- Back and sides of a control cabinet on a moving saddle.
- Datum: centre of the back's outer face; x across, y up.
- Two posts behind it have M8 threads at x = -280 and 120, y = ±330.
- End plates, 1100 by 250, close top and bottom, 824 apart.
- A switchgear plate, 1000 by 740, goes in from the front and hangs on studs that are welded to the back, without holes, at x = ±470, y = ±340. With its gear it weighs about 55 kg.
- Gear and wiring reach 230 from the back.
- The front cover has six M6 screws at x = ±528, y = 0 and ±340.
- Workshop air with flux dust.
- One per machine, 12 machines a year.

One sheet makes the back, both sides and the front lips, so the only joints left are at the two ends. I use 1.9 mm DC01, laser cut and folded; at this number a press brake needs no special tool.

The depth of 250 mm clears the wiring. Each lip turns in by 40 mm, which stiffens the open front and carries the cover's clinch nuts in 8.7 mm holes. The opening between the lips is 1020 mm, so the 1000 mm switchgear plate passes with 10 mm on each side.

Four 9 mm holes in the back match the posts. They sit off centre because the posts do. The gear's weight passes from the studs through the back to these bolts.

The part in CadQuery (millimetres):

```python
"""Cabinet shell."""

import cadquery as cq

T19 = 1.9
CLEAR = {4: 4.5, 5: 5.5, 6: 6.6, 8: 9, 10: 11, 12: 13.5, 16: 17.5, 20: 22}
SIDES = (-1, 1)


def grid(xs, ys):
    return [(x, y) for x in xs for y in ys]


CABINET = (1100, 824, 250)
CABINET_X = -80
CABINET_LIP = 40
CABINET_POST_X = 200
CABINET_BOLTS = grid([CABINET_X - s * CABINET_POST_X for s in SIDES], (-330, 330))
COVER_SCREWS = grid((-528, 528), (-340, 0, 340))

width, depth, height = CABINET
lip = width / 2 - CABINET_LIP

inside = (
    cq.Workplane("XY", origin=(0, 0, T19))
    .box(width - 2 * T19, depth, height - 2 * T19, centered=(True, True, False))
    .edges("|Y")
    .fillet(T19)
)
opening = cq.Workplane("XY", origin=(0, 0, height / 2)).box(
    2 * lip, depth, height, centered=(True, True, False)
)

result = (
    cq.Workplane("XY")
    .box(width, depth, height, centered=(True, True, False))
    .edges("|Y")
    .fillet(2 * T19)
    .cut(inside)
    .cut(opening)
    .copyWorkplane(cq.Workplane("XY"))
    .pushPoints(CABINET_BOLTS)
    .circle(CLEAR[8] / 2)
    .cutBlind(T19)
    .copyWorkplane(cq.Workplane("XY", origin=(0, 0, height)))
    .pushPoints(COVER_SCREWS)
    .circle(8.7 / 2)
    .cutBlind(-T19)
)
```
